A glass-handling fork has two long fingers, each on an aluminium holder that is bolted to an aluminium hand by four M8 screws in two rows, 75 mm apart. One of these parts lies round each screw, between holder and hand, and sets the finger's height and slope; the nominal gap is 0.5 mm. The fingertip is 1,166 mm ahead of the rear row and should be adjustable in steps of less than 0.2 mm. Each screw clamps with 10 kN. Its axis is 8 mm from the holder's side edge and, in the front row, 15 mm from the front edge; the holder's corners have a 6.5 mm radius. Eight go into each robot, 160 a year, and none may shed particles or rust.

The thickness does the work here, so I cut it from stainless 304 shim stock, which comes accurately rolled, and leave the faces alone. A laser cuts the outline without tooling. It leaves a burr round outline and hole, which could shed particles and hold the holder off by several hundredths, so the edges are deburred on both sides and the pieces washed before they are measured.

Steps of 0.01 mm between the rows move the tip by 0.01 x 1,166 / 75 = 0.16 mm, which meets the need. Stock round the nominal 0.5 mm is sold only in steps of about 0.05 mm, which would be 0.05 x 1,166 / 75 = 0.78 mm at the tip, and a sheet's own thickness strays by a hundredth or two. So each piece is measured with a micrometer and picked by its reading, and what is still missing is made up with stainless foil of the same outline, which is sold from 0.01 mm up.

The outline takes all the room there is: 16 mm wide is twice the distance to the side edge, and 30 mm long is twice that to the front. Corners of 6.5 mm follow the holder's. With a 9 mm hole, 380 mm² remain, and 10 kN presses on them with 26 MPa, far below what aluminium bears, so the setting won't creep. The shape is symmetrical, so it can't be fitted the wrong way round.

The part in OpenSCAD (millimetres):

```openscad
// Finger shim.

$fn = 96;

CLEARANCE_M8 = 9;
FINGER_SHIM = [16, 30, 6.5];  // width, depth, corner radius
FINGER_SHIM_T = 0.5;
eps = 0.01;

module plate(width, depth, radius) {
    offset(r = radius)
        square([width - 2 * radius, depth - 2 * radius], center = true);
}

difference() {
    linear_extrude(FINGER_SHIM_T)
        plate(FINGER_SHIM[0], FINGER_SHIM[1], FINGER_SHIM[2]);
    translate([0, 0, -eps])
        cylinder(d = CLEARANCE_M8, h = FINGER_SHIM_T + 2 * eps);
}
```
